Between the front and back plates of a humanoid's chest, whose inner faces are 72 mm apart, each shoulder drive needs a seat that passes its peak torque of 54 N m into both plates. With the drive's axis as datum, midway between the plates, the drive brings a 43 mm pilot 3 mm long, four M3 threads on a 54 mm circle and a 3 mm dowel on the same circle that may be clocked to any quarter turn; its 40 mm output turns inside the pilot and ends 12 mm out from the case, where the arm's bracket sweeps over the heads of the M3 screws; each plate has two holes for M4 screws, 20 mm above and below the axis, and a collar cover rests 34 mm above the axis, where one M3 screw comes down into the seat. Indoor use, 80 a year, on left and right sides.

A flat plate across the gap does the job: 72 × 68 mm, 8 mm thick, with the corners cut off by 8 mm. It is milled from 6061 flat bar, so that the two edges that meet the chest plates are true and square to the drive's face.

The M4 screws enter those edges. Eight millimetres leaves 2 mm of metal on each side of the thread, and the threads are 9.5 mm deep. The torque spreads over four screws 41 mm from the axis: 54 / (4 × 0.041) = 330 N each.

The collar's M3 thread enters the top edge to 7.5 mm and would run into a dowel hole above the pilot. I therefore turn the drive so that its dowel sits at the bottom. The drive's own screws pass through 3.4 mm holes, and their 3 mm heads on the 8 mm plate stay 1 mm short of the arm's bracket. The pilot's bore goes right through, so that the output can turn in it. The plate is symmetrical from front to back, so one piece fits both shoulders.

CAD program (FreeCAD, mm):

```python
"""Shoulder mount, lying flat: z is the drive's axis, with the drive's case against z = 0; y points up, and x runs from one chest plate to the other."""

import math
import FreeCAD as App
import Part
from FreeCAD import Vector

LEFT, RIGHT = SIDES = 1, -1
CLEARANCE = {2: 2.4, 2.5: 2.9, 3: 3.4, 4: 4.5, 5: 5.5, 8: 9, 12: 13.5}
PITCH = {2: 0.4, 2.5: 0.45, 3: 0.5, 4: 0.7, 5: 0.8, 6: 1, 8: 1.25, 12: 1.75}
DRIVES = {11: dict(pilot=28, case_pcd=36), 14: dict(pilot=35, case_pcd=45), 17: dict(pilot=43, case_pcd=54)}
CHEST_GAP = 72
MOUNT_T = 8
MOUNT_R = 34
MOUNT_SCREW = 20
MOUNT_CLOCK = 180


def upright_holes(d, spots, z0, z1):
    return [Part.makeCylinder(d / 2, z1 - z0, Vector(x, y, z0)) for x, y in spots]


def circle_of(pcd, count=4, start=45):
    angles = [math.radians(start + 360 * k / count) for k in range(count)]
    return [(pcd / 2 * math.cos(a), pcd / 2 * math.sin(a)) for a in angles]


def tapped(d, at, way, depth):
    """A blind thread: the major diameter as far as the tap goes, then the core drill and its point."""
    core = d - PITCH[d]
    end = depth + 2 * PITCH[d]
    thread = Part.makeCylinder(d / 2, depth, at, way)
    drill = Part.makeCylinder(core / 2, end, at, way)
    point = Part.makeCone(core / 2, 0, 0.3 * core, at + way * end, way)
    return thread.fuse([drill, point])


def case_holes(size):
    drive = DRIVES[size]
    return [(drive["pilot"], [(0, 0)]), (CLEARANCE[3], circle_of(drive["case_pcd"])), (3, [(0, drive["case_pcd"] / 2)])]


def drilled(holes, thick, turn=0):
    return [hole.rotated(Vector(0, 0, 0), Vector(0, 0, 1), turn) for d, spots in holes for hole in upright_holes(d, spots, 0, thick)]


MOUNT_HOLES = [(4, Vector(t * CHEST_GAP / 2, s * MOUNT_SCREW, MOUNT_T / 2), Vector(-t, 0, 0), 9.5) for s in SIDES for t in SIDES]
MOUNT_HOLES += [(3, Vector(0, MOUNT_R, MOUNT_T / 2), Vector(0, -1, 0), 7.5)]

x, y, c = CHEST_GAP / 2, MOUNT_R, 8
outline = Part.makePolygon([
    Vector(x, c - y, 0),
    Vector(x, y - c, 0),
    Vector(x - c, y, 0),
    Vector(c - x, y, 0),
    Vector(-x, y - c, 0),
    Vector(-x, c - y, 0),
    Vector(c - x, -y, 0),
    Vector(x - c, -y, 0),
    Vector(x, c - y, 0),
])
mount = Part.Face(outline).extrude(Vector(0, 0, MOUNT_T))
mount = mount.cut(drilled(case_holes(17), MOUNT_T, MOUNT_CLOCK))
mount = mount.cut([tapped(*hole) for hole in MOUNT_HOLES])

result = mount.removeSplitter()
Part.show(result)
```
